We need the beam that holds the four bottom rollers of a mower's rubber track. Measure x from the track's middle, y rearward, z from the floor.

Rollers: 130 in diameter, 104 wide, at z 95 and y −315, −5, 305 and 615. Their axles are 113.2 long and tapped M10 at both ends; they need 0.8 of end play for fitting from below. The track's guide horns reach up to z 55, and its ramps leave the first and last roller as tangents. The sprocket's teeth sweep a radius of 123 about y 720, z 265.

The frame meets the beam in two places: a sill with its face at x −60, z 120 to 170, and two cross members with their underside at z 195, y −255 and −170, each 50 wide.

A stone under one roller can load it with 2.0 kN. Mud everywhere. Quantity: 400 a year.

Rollers that go in from below and are held at both ends call for a channel that opens downward. It is folded from 3 mm S355: 114 inside, which gives the axles their 0.8 of play, and 120 outside, so that one wall lies against the sill. Its top at z 195 meets the cross members.

Each wall has an 11 mm hole per roller for the axle's bolt. A roller's 2.0 kN puts 1.0 kN on each wall, 33 MPa on 10 × 3.

The lower edge is at z 67, 12 above the guide horns. The lower corners end within the radius of the first and last roller, so the track's ramps pass clear. The top ends at y 605, about 12 from the sprocket's teeth. Three scallops in each wall, up to z 93, open the sides between the rollers. Their centres are in the middle of the gaps, at y −160, 150 and 460, so that each opening's 112 lies wholly within the 180 between two rollers. If they sat 68 farther to the rear, 34 of each would lie beside the next roller, where it lets out no mud. Laser cutting makes all of this in the flat, before two bends.

CAD program (CadQuery, mm):

```python
"""Track beam."""

import cadquery as cq

CLEAR = {3: 3.4, 4: 4.5, 5: 5.5, 6: 6.6, 8: 9, 10: 11, 12: 13}  # clearance holes
EDGE_BREAK = 0.3  # brushed onto the cut edges of sheet that a hand meets
PLATE_REAR = 800
TRACK_T = 14
LUG_H = 16
ROLLER_R = 65
ROLLER_FIRST = -315
ROLLER_PITCH = 310
ROLLERS = 4
ROLLER_SEAT = 41
ROLLER_Z = LUG_H + TRACK_T + ROLLER_R
ROLLER_Y = [ROLLER_FIRST + k * ROLLER_PITCH for k in range(ROLLERS)]
AXLE_END = 16
AXLE_THREAD = 10
BEAM_T, BEAM_TOP, BEAM_FRONT, BEAM_REAR = 3, 195, -300, 605
BEAM_W = 2 * (ROLLER_SEAT + AXLE_END + BEAM_T)
BEAM_LOBE, BEAM_SCALLOP = 28, 45


def sheet_edges(part, t):
    """The cut edges on both faces of the sheet, without those across its thickness and the bend lines."""
    bend = BEAM_REAR - BEAM_FRONT
    return part.edges().filter(lambda e: abs(e.Length() - t) > 1e-3 and abs(e.Length() - bend) > 1e-3)


low = ROLLER_Z - BEAM_LOBE
shape = [(BEAM_FRONT, BEAM_TOP + 30), (BEAM_FRONT, BEAM_TOP - 22), (ROLLER_Y[0] - 48, low), (ROLLER_Y[-1] + 34, low), (BEAM_REAR, BEAM_TOP - 22), (BEAM_REAR, BEAM_TOP + 30)]

# the bent channel, open below
inside = (
    cq.Workplane("XY")
    .box(BEAM_W - 2 * BEAM_T, 2 * PLATE_REAR, BEAM_TOP - BEAM_T, centered=(True, True, False))
    .edges("|Y and >Z")
    .fillet(BEAM_T)
)
channel = (
    cq.Workplane("XY")
    .box(BEAM_W, 2 * PLATE_REAR, BEAM_TOP, centered=(True, True, False))
    .edges("|Y and >Z")
    .fillet(2 * BEAM_T)
    .cut(inside)
)

# its outline from the side
outline = cq.Sketch().polygon([*shape, shape[0]]).vertices().fillet(14)
side = cq.Workplane("YZ").placeSketch(outline).extrude(BEAM_W, both=True)

scallops = (  # midway between the rollers, to let mud out
    cq.Workplane("YZ")
    .pushPoints([(y + ROLLER_PITCH / 2, low - 19) for y in ROLLER_Y[:-1]])
    .slot2D(30 + 2 * BEAM_SCALLOP, 2 * BEAM_SCALLOP)
    .extrude(BEAM_W, both=True)
)
axle_holes = (
    cq.Workplane("YZ")
    .pushPoints([(y, ROLLER_Z) for y in ROLLER_Y])
    .circle(CLEAR[AXLE_THREAD] / 2)
    .extrude(BEAM_W, both=True)
)

beam = channel.intersect(side).cut(scallops).cut(axle_holes)
beam = sheet_edges(beam, BEAM_T).chamfer(EDGE_BREAK)

result = beam
```
